A pair of side wheels on a stair-climbing truck swings on a rocker, and this part carries the front right rocker's pivot out from the chassis, past a rubber track. From the inner face of the 2 mm chassis plate, a 4 mm gusset supports it from below as far as 58 mm, and at 84.5 mm it must give a flat seat for a beam's 2.5 mm web, clamped there by the pivot's M10 screw, which reaches 15 mm in. Up to 785 N acts upward in the wheels' plane at 110 mm; it works outdoors, 300 a year, and batteries behind the plate leave no room to run through to the other side.

With no way through the chassis, this is a cantilever. The gusset shortens it, leaving 110 − 58 = 52 mm of free lever and 785 × 0.052 = 41 N m.

Round bar of 18 mm has a section modulus of 573 mm³, so the stress at the gusset's tip is 71 MPa, well within S235. The same bar leaves 4 mm of wall round an M10 thread.

It is turned to 84.5 mm long. The inner end lies flush with the plate's inner face and is welded into the plate. The outer end is faced square, since the web clamps against it.

The thread is 20 mm deep, so the screw's 15 mm never reaches the bottom. Both ends have a 0.5 mm chamfer. Only the outer end is tapped.

CAD program (CadQuery, mm):

```python
"""Right stub."""

import cadquery as cq

LEAD = 0.5  # lead-in chamfer of bores and shaft ends
PITCHES = {3: 0.5, 4: 0.7, 5: 0.8, 6: 1, 8: 1.25, 10: 1.5, 12: 1.75}
PLATE_X = 88
OUTER_X = {1: 172.5, -1: 149}
STUB_D = 18

PIVOT_TAP = (10, 20)


def drill_depth(thread, depth):
    return depth + 3 * PITCHES[thread]


def tapped(thread, depth):
    """A blind tapped hole, down from z = 0, with the drill's run-on and point."""
    core, floor = (thread - PITCHES[thread]) / 2, drill_depth(thread, depth)
    return (
        cq.Workplane("XZ")
        .polyline([(0, 0), (thread / 2, 0), (thread / 2, -depth), (core, -depth), (core, -floor), (0, -floor - 0.6 * core)])
        .close()
        .revolve(360, (0, 0), (0, 1))
    )


length = OUTER_X[1] - PLATE_X

result = (
    cq.Workplane("XY")
    .circle(STUB_D / 2)
    .extrude(length)
    .faces("<Z or >Z")
    .edges()
    .chamfer(LEAD)
    .cut(tapped(*PIVOT_TAP).translate((0, 0, length)))
)
```
